Please design the bed of a linear slide, 442 mm long between two end plates. Heights run from the table, x from the middle, y from the motor end.

- Two 15 mm rails: x ±35, undersides 16 up, y 89 to 429; six M4 screws each, every 60 from y 121.5.
- Bearing block: feet 16 up, M5 screws at x ±32.5, y 68 and 79; 4 mm dowels at x ±12, y 75.
- Side walls: feet from x 50 to 57.8, 14.5 up, with M3 threads at x 53, every 80 from y 21; outer faces at x 60.
- End plates: M5 screws at x ±47, 11.5 up; 4 mm dowels at x ±41, 5.5 up.

Users bolt it down with M6 square nuts and add sensors with M4 square nuts, anywhere along it. It carries 1,471 N down; the block passes on 785 N lengthwise, 2.5 kN in a stall. Dry dust. 1,200 a year.

Nuts anywhere along the length mean slots, and slots along a constant section mean an extrusion. At 1,200 a year the die pays. I use 6063-T6, with stock on the feet and rail seats that is milled off, so that the faces that matter are flat.

The floor is 14 mm up and the seats 16. The left rail lies against a milled ledge; on the right the ledge stands 0.5 mm clear, so that this rail can be set parallel. The underside is relieved by 1 mm in the middle, and both lips of each M6 slot stay on the table. Over these slots 5.5 mm of floor remains.

The walls stand in grooves with 0.2 mm of play on each side, and their M3 screws come up from counterbores below. Rail and block threads are 11 mm deep. The dowel holes are 3.98 mm, for a press fit.

The model, in FreeCAD:

```python
"""Base. The solid starts at y = 0, its motor end; the _Y places and the lists of screws and dowels count
from the outer face of the end plate there, 11 mm (BASE_Y) before it."""

from math import radians, sqrt, tan

import FreeCAD as App
import Part
from FreeCAD import Vector

WIDTH = 120
HALF = WIDTH / 2
EDGE = 0.4  # broken edges
FIT = 0.02  # play of a sliding fit, interference of a pressed one
PITCH = {3: 0.5, 4: 0.7, 5: 0.8, 6: 1.0}
CLEAR = {3: 3.4, 4: 4.5, 5: 5.5}
DRILL_POINT = 140
PLATE_T = 11
RELIEF_Z = 1
RELIEF_RAMP = 3
PLATE_DOWEL = (41, 5.5)
BASE_L = 442
BASE_Y = PLATE_T
LENGTH = BASE_L + 2 * PLATE_T
FLOOR_Z, SEAT_Z, LEDGE_Z = 14, 16, 18.5
SEAT_X, SEAT_THREAD = 26.5, 11  # inner edge of the rail seats, and length of their threads
SEAT_PLAY = 0.5  # the left rail lies against its ledge, the right one is set parallel to it
LOWER_PORT = (47, 11.5)
PORT_THREAD = 17
SEAM_Z, SEAM_BEVEL = 19, 1  # base and wall meet in a V along each side
WALL_FOOT_IN = 50
WALL_FOOT_OUT = 57.8
GROOVE_Z = 14.5
WALL_PLAY = 0.2
WALL_SCREW_X, WALL_SCREW_PITCH, WALL_CBORE = 53, 80, (6.5, 3.3)  # six from below in each wall
SLOT_Z, SLOT_MOUTH, SLOT_W, SLOT_LIP, SLOT_DEPTH = 8.5, 4.5, 7.3, 1.5, 4.2  # sensor slots for DIN 562 M4 nuts
MOUNT_X, MOUNT_MOUTH, MOUNT_W, MOUNT_LIP, MOUNT_DEPTH = 23, 6.6, 10.5, 3, 8.5  # mounting slots for DIN 557 M6 nuts
BASE_FOOT_X = 17  # both lips of a mounting slot lie on the table
RAIL_X = 35
RAIL_Y = 100
RAIL_W = 15
RAIL_PITCH = 60
RAIL_HOLES = [32.5 + k * RAIL_PITCH for k in range(6)]
LEDGE_X = RAIL_X + RAIL_W / 2
BLOCK_Y = 74
BLOCK_T = 24
EAR_SCREW_X, EAR_SCREWS_Y = 32.5, [79, 90]
DOWEL_D, DOWEL_L, DOWEL_X, DOWEL_PILOT = 4, 12, 12, (3.8, 7.5)  # tight in the base, sliding in the block

ORIGIN = Vector(0, 0, 0)
X_AXIS, Y_AXIS, Z_AXIS = Vector(1, 0, 0), Vector(0, 1, 0), Vector(0, 0, 1)


def both(x, *rest):
    """A place on the left and its twin on the right."""
    return [(-x, *rest), (x, *rest)]


RAIL_SCREWS = [place for y in RAIL_HOLES for place in both(RAIL_X, RAIL_Y + y)]
EAR_SCREWS = [place for y in EAR_SCREWS_Y for place in both(EAR_SCREW_X, y)]
DOWELS = both(DOWEL_X, BLOCK_Y + BLOCK_T / 2)
WALL_SCREWS = [place for k in range(6) for place in both(WALL_SCREW_X, LENGTH / 2 + (k - 2.5) * WALL_SCREW_PITCH)]


def outline(corners):
    """A face in the XZ plane from (x, z) corners; a third number is the radius of a rounded square corner."""
    points = [Vector(corner[0], 0, corner[1]) for corner in corners]
    edges, ends = [], []
    for i, corner in enumerate(corners):
        point = points[i]
        start = end = point
        if len(corner) == 3:
            radius = corner[2]
            before = (points[i - 1] - point).normalize()
            after = (points[(i + 1) % len(points)] - point).normalize()
            start, end = point + before * radius, point + after * radius
            middle = point + (before + after) * (radius * (1 - sqrt(0.5)))
            edges.append(Part.Arc(start, middle, end).toShape())
        ends.append((start, end))
    for i in range(len(ends)):
        edges.append(Part.makeLine(ends[i - 1][1], ends[i][0]))
    return Part.Face(Part.Wire(Part.sortEdges(edges)[0]))


def symmetric(half):
    right = [corner for corner in half if corner[0]]
    return outline(right + [(-x, *rest) for x, *rest in reversed(right)])


def turned(corners):
    """A solid of revolution about z, from (radius, z) corners."""
    return outline(corners).revolve(ORIGIN, Z_AXIS, 360)


def bored(*steps, point=False):
    """The room of a hole below z = 0: (diameter, depth) steps under a chamfered mouth."""
    corners, z = [(0, 0), (steps[0][0] / 2 + EDGE, 0)], EDGE
    for d, depth in steps:
        corners += [(d / 2, -z), (d / 2, -depth)]
        z = depth
    return turned(corners + [(0, -z - point * steps[-1][0] / 2 / tan(radians(DRILL_POINT / 2)))])


def tapped(d, depth):
    """A blind tapped hole, drilled three pitches past its thread."""
    return bored((d, depth), (d - PITCH[d], depth + 3 * PITCH[d]), point=True)


def dowel_hole(d, depth=DOWEL_L / 2):
    return bored((d, depth), DOWEL_PILOT, point=True)


def t_slot(mouth, width, lip, depth):
    """A slot along the base whose mouth is at the origin and which goes in along +z."""
    face = symmetric([(mouth / 2, -1), (mouth / 2, lip, EDGE), (width / 2, lip, EDGE), (width / 2, depth, EDGE)])
    return face.extrude(Vector(0, BASE_L, 0))


def base_section():
    """The bed."""
    inner, outer = WALL_FOOT_IN - WALL_PLAY, WALL_FOOT_OUT + WALL_PLAY
    return symmetric([
        (BASE_FOOT_X - RELIEF_RAMP, RELIEF_Z), (BASE_FOOT_X, 0),
        (HALF - 0.6, 0), (HALF, 0.6), (HALF, SEAM_Z - SEAM_BEVEL), (HALF - SEAM_BEVEL, SEAM_Z),
        (outer, SEAM_Z, EDGE), (outer, GROOVE_Z, EDGE), (inner, GROOVE_Z, EDGE), (inner, LEDGE_Z, EDGE),
        (LEDGE_X, LEDGE_Z), (LEDGE_X, SEAT_Z), (SEAT_X, SEAT_Z), (SEAT_X, FLOOR_Z, 1)])


base = base_section().extrude(Vector(0, BASE_L, 0))

slots = []
for side in (-1, 1):
    sensor_slot = t_slot(SLOT_MOUTH, SLOT_W, SLOT_LIP, SLOT_DEPTH).rotated(ORIGIN, Y_AXIS, -90 * side)
    slots.append(sensor_slot.translated(Vector(side * HALF, 0, SLOT_Z)))
    mounting_slot = t_slot(MOUNT_MOUTH, MOUNT_W, MOUNT_LIP, MOUNT_DEPTH)
    slots.append(mounting_slot.translated(Vector(side * MOUNT_X, 0, 0)))
base = base.cut(slots)
base = base.cut(Part.makeBox(SEAT_PLAY, BASE_L, LEDGE_Z - SEAT_Z, Vector(LEDGE_X, 0, SEAT_Z))).removeSplitter()

holes = []
for d, places in ((4, RAIL_SCREWS), (5, EAR_SCREWS)):
    for x, y in places:
        holes.append(tapped(d, SEAT_THREAD).translated(Vector(x, y - BASE_Y, SEAT_Z)))
for x, y in WALL_SCREWS:
    hole = bored(WALL_CBORE, (CLEAR[3], GROOVE_Z)).rotated(ORIGIN, X_AXIS, 180)
    holes.append(hole.translated(Vector(x, y - BASE_Y, 0)))
for x, y in DOWELS:
    holes.append(dowel_hole(DOWEL_D - FIT).translated(Vector(x, y - BASE_Y, FLOOR_Z)))
for y, angle in ((0, 90), (BASE_L, -90)):
    for x, z in both(*LOWER_PORT):
        holes.append(tapped(5, PORT_THREAD).rotated(ORIGIN, X_AXIS, angle).translated(Vector(x, y, z)))
    for x, z in both(*PLATE_DOWEL):
        hole = bored((DOWEL_D - FIT, DOWEL_L / 2), point=True).rotated(ORIGIN, X_AXIS, angle)
        holes.append(hole.translated(Vector(x, y, z)))

result = base.cut(holes).removeSplitter()
Part.show(result)
```
